- Joins a drone's landing leg to the shoulder of its hull; the leg must come off with hand tools.
- Datum: leg axis at the shoulder's face; z up along the leg, x outboard, y along the hull.
- Shoulder: flat and square to the leg from x = −18 out to x = 11.6, where the hull's side wall rises. Inboard of x = −18 the hull curves down toward the socket. Hull ribs leave 65 mm along y.
- Threads behind the hull's wall: M4 at x = −13 and 4, y = ±21.
- Leg: carbon tube, 25 mm outside, starting at z = 0, with a cross hole for an M3 bolt along y at z = −20.
- Load: touchdown puts 470 N upward on the foot, 403 mm down the leg, which splays 20°. That is 65 N m at the shoulder.
- Outdoors, wet and dirty.
- 1,000 a year.

The leg acts as a lever of 65 N m, so the socket needs a long grip and a wide foot. A 42 mm barrel holds the tube; the greatest pressure is about 6 × 61,000 / (25 × 42²) = 8 MPa. Its wall is about 3 mm, in moulded glass-filled nylon. The bore is reamed afterwards, because a drafted hole would grip at one end only.

A slit of 2.2 mm with two jaws lets an M3 screw close the barrel on the tube. The cross bolt passes flats 33 mm apart and stops the leg from pulling out or turning.

The flange is 35 × 54 mm and 5 mm thick. Tipping about its outboard edge, the load pulls each inboard screw with about 1.2 kN, well within an M4. Inboard of x = −18 the flange is cut back by 9°, so that it sits on the flat and not on the hull's curve.

The part in FreeCAD (millimetres):

```python
"""Leg socket."""

import math
import FreeCAD as App
import Part
from FreeCAD import Vector

TUBE_D = 25
DRAFT = 1
DEEP_DRAFT = 0.6
M3_CLEAR = 3.4
M4_CLEAR = 4.5
M3_INSERT = 4
BORE_LEAD_IN = 0.6
KEY_HOLE = 3.05
SLIT = 2.2
JAW_W = 11
LEG_BOLT_Z, LEG_BOLT_PAD = -20, (8, 33)  # a bolt through socket and leg, on flats
LEG_SOCKET_L, LEG_SOCKET_D, FLANGE_T, FLANGE_X, FLANGE_W, LEG_CLAMP_X = 42, 31, 5, (-24, 11), 54, -19
LEG_SEAT_X, LEG_RELIEF = -18, 9  # inboard of the seat the flange falls away from the cove
LEG_BOLTS = [(x, y) for x in (-13, 4) for y in (-21, 21)]
Y = Vector(0, 1, 0)
Z = Vector(0, 0, 1)


def rectangle(x0, x1, width, z, radius=0):
    """A rectangular wire at height z, centred on y = 0, with optional round corners."""
    y = width / 2
    if not radius:
        return Part.makePolygon([Vector(x0, -y, z), Vector(x1, -y, z), Vector(x1, y, z), Vector(x0, y, z), Vector(x0, -y, z)])
    left, right, side = x0 + radius, x1 - radius, y - radius
    centres = [(right, side), (left, side), (left, -side), (right, -side)]
    arcs = [Part.makeCircle(radius, Vector(cx, cy, z), Z, 90 * i, 90 * i + 90) for i, (cx, cy) in enumerate(centres)]
    edges = []
    for arc, following in zip(arcs, arcs[1:] + arcs[:1]):
        start = arc.valueAt(arc.LastParameter)
        end = following.valueAt(following.FirstParameter)
        edges += [arc, Part.LineSegment(start, end).toShape()]
    return Part.Wire(edges)


def tapered_block(x0, x1, width, z, height, taper, radius=0):
    """A block from height z, up or down, that narrows on all sides by the taper angle."""
    inset = abs(height) * math.tan(math.radians(taper))
    start = rectangle(x0, x1, width, z, radius)
    end = rectangle(x0 + inset, x1 - inset, width - 2 * inset, z + height, radius - inset if radius else 0)
    return Part.makeLoft([start, end], True, True)


def drill(part, holes):
    """Cuts holes, each as mouth, direction, diameter and depth, in the part that is being built."""
    for at, along, d, depth in holes:
        part = part.cut(Part.makeCylinder(d / 2, depth, Vector(*at), along))
    return part


LEG_CLAMP_Z = 8 - LEG_SOCKET_L
LEG_CLAMP_HOLES = [((LEG_CLAMP_X, -JAW_W / 2, LEG_CLAMP_Z), Y, M3_CLEAR, JAW_W / 2), ((LEG_CLAMP_X, JAW_W / 2, LEG_CLAMP_Z), -Y, M3_INSERT, JAW_W / 2)]
LEG_BORE = ((0, 0, 0), -Z, TUBE_D, LEG_SOCKET_L)
LEG_BOLT_HOLE = ((0, -LEG_BOLT_PAD[1] / 2 - 0.5, LEG_BOLT_Z), Y, KEY_HOLE + 0.05, LEG_BOLT_PAD[1] + 1)


def leg_socket_relief():
    relief = Part.makeBox(FLANGE_W, 2 * FLANGE_W, 2 * FLANGE_T + 10, Vector(-FLANGE_W, -FLANGE_W, 0))
    relief.Placement = App.Placement(Vector(LEG_SEAT_X, 0, 0), App.Rotation(Y, -LEG_RELIEF))
    return relief


def leg_socket_moulding():
    flange = tapered_block(FLANGE_X[0], FLANGE_X[1], FLANGE_W, 0, -FLANGE_T, 2 * DRAFT, 5)
    sleeve = Part.makeCone(LEG_SOCKET_D / 2 - 0.3, LEG_SOCKET_D / 2 + 0.5, LEG_SOCKET_L, Vector(0, 0, -LEG_SOCKET_L))
    # clamp jaws
    jaws = tapered_block(LEG_CLAMP_X - 4.5, 0, JAW_W, 0, -LEG_SOCKET_L, DEEP_DRAFT)
    # flats for the bolt
    flats = tapered_block(-LEG_BOLT_PAD[0] / 2, LEG_BOLT_PAD[0] / 2, LEG_BOLT_PAD[1], 0, LEG_BOLT_Z - LEG_BOLT_PAD[0] / 2, DEEP_DRAFT)
    socket = flange.fuse(sleeve).fuse(jaws).fuse(flats).removeSplitter()

    slit = tapered_block(-LEG_SOCKET_D, 0, SLIT, -LEG_SOCKET_L, LEG_SOCKET_L - FLANGE_T, DEEP_DRAFT)
    lead_in = Part.makeCone(TUBE_D / 2 + BORE_LEAD_IN, TUBE_D / 2 - BORE_LEAD_IN, 2 * BORE_LEAD_IN, Vector(0, 0, -LEG_SOCKET_L))
    socket = socket.cut(slit).cut(lead_in).cut(leg_socket_relief())
    return drill(socket, [((x, y, 0), -Z, M4_CLEAR, FLANGE_T) for x, y in LEG_BOLTS])


socket = drill(leg_socket_moulding(), [LEG_BORE, LEG_BOLT_HOLE, *LEG_CLAMP_HOLES])

result = socket.removeSplitter()
Part.show(result)
```
